Please design the part that joins all earths at the inlet end of an ionizing bar. It lies between the housing's end, 62 x 32 mm with 4 mm corners, and a plastic cap.

Positions are (distance from the nozzle face, distance from the mid-plane), in mm:

- Brass air inlet at (9, 0): hexagon 15 across flats, one flat facing the nozzle face. It must not turn while a valve is screwed in.
- Ground strips, 7.4 wide, cross at (9, ±14.6) and are clamped on the outer face.
- Jack, 16.5 x 15.6, at (31.5, 0).
- M2.5 screws into standoffs that carry the jack's board: (21.5, ±10.6) and (47, ±8.5).
- Earth wire soldered to the brass inlet: its M2.5 ring terminal goes on the outer face, under one of the two screws at (47, ±8.5).
- ST2.2 cap screws: (3.5, ±12), (14.5, ±12), (57, ±11).
- ST2.2 rail earth screw: (52.6, 0).
- Screwdriver access, 3 mm blade: (46, 0).

Indoor use, 3,000 a year. The valve's torque will be settled by test.

Everything here lies in one plane, so a flat laser-cut plate does the job. Galvanised DX51D, 1.5 mm thick, conducts at every clamped face and needs no further coating.

The outline follows the housing's end. The hexagonal opening is 15.35 mm across flats and works as a ring spanner: the brass inlet turns only through its 0.35 mm of play, and the torque goes on to the screws. The ring is closed all round, but narrows to 1.3 mm next to the nozzle face. That is the place to watch in the torque test. With its play the hexagon is no sure contact, so the inlet is earthed by its wire, clamped under the M2.5 screw.

Notches 8 mm wide and 2 mm deep let the ground strips pass over the edges. The jack's opening is 17.5 x 16.6 mm, 0.5 mm clear each side. All eleven screws get 2.8 mm holes, which suits both sizes and leaves room for the cutting tolerance. A 4 mm hole passes the screwdriver.

CAD program (build123d, mm):

```python
"""Earth plate. Carries the socket board, and ties its earth to both strips, the rail and the inlet plug."""

from build123d import *

WIDTH = 62
THICK = 32
CORNER = 4
WALL = 2
TOP = THICK / 2
SCREW_HOLE = 2.8
PLATE_T = 1.5  # earth plate under the inlet cap
SEAM_Y, DUCT_Y = 57, 9
DUCT_SCREWS = [(DUCT_Y + dy, z) for dy in (-5.5, 5.5) for z in (-12, 12)]
BACK_SCREWS = [(SEAM_Y, z) for z in (-11, 11)]
EARTH_SCREW = (52.6, 0)  # earths the rail and is its only fixed point
STRIP_W = 7.4
PLUG_HEX = 15
HEX_PLAY = 0.35
JACK_Y = 31.5
JACK_L = 16.5
JACK_W = 15.6
TRIMMER_Y, TRIMMER_HOLE = 46, 4
STANDOFFS = [(y, side * z) for y, z in ((47, 8.5), (21.5, 10.6)) for side in (-1, 1)]


def span(u0, u1, v0, v1, radius=0):
    """A rectangle given by its four sides."""
    with BuildSketch(mode=Mode.PRIVATE) as shape:
        with Locations(((u0 + u1) / 2, (v0 + v1) / 2)):
            Rectangle(u1 - u0, v1 - v0)
        if radius:
            fillet(shape.vertices(), radius)
    return shape.sketch


def outline(grow):
    """The bar's outside section, grown all round."""
    return span(-grow, WIDTH + grow, -TOP - grow, TOP + grow, CORNER + grow)


with BuildPart() as plate:
    with BuildSketch():
        add(outline(0))
        with Locations((DUCT_Y, 0)):  # a ring spanner that takes the valve's torque off the inlet plug
            RegularPolygon((PLUG_HEX + HEX_PLAY) / 2, 6, major_radius=False, rotation=30, mode=Mode.SUBTRACT)
            with GridLocations(0, THICK, 1, 2):
                Rectangle(STRIP_W + 0.6, 2 * WALL, mode=Mode.SUBTRACT)
        with Locations((JACK_Y, 0)):
            RectangleRounded(JACK_L + 1, JACK_W + 1, 0.8, mode=Mode.SUBTRACT)
        for d, places in (SCREW_HOLE, [*DUCT_SCREWS, *BACK_SCREWS, *STANDOFFS, EARTH_SCREW]), (TRIMMER_HOLE, [(TRIMMER_Y, 0)]):
            with Locations(*places):
                Circle(d / 2, mode=Mode.SUBTRACT)
    extrude(amount=PLATE_T)

result = plate.part
```
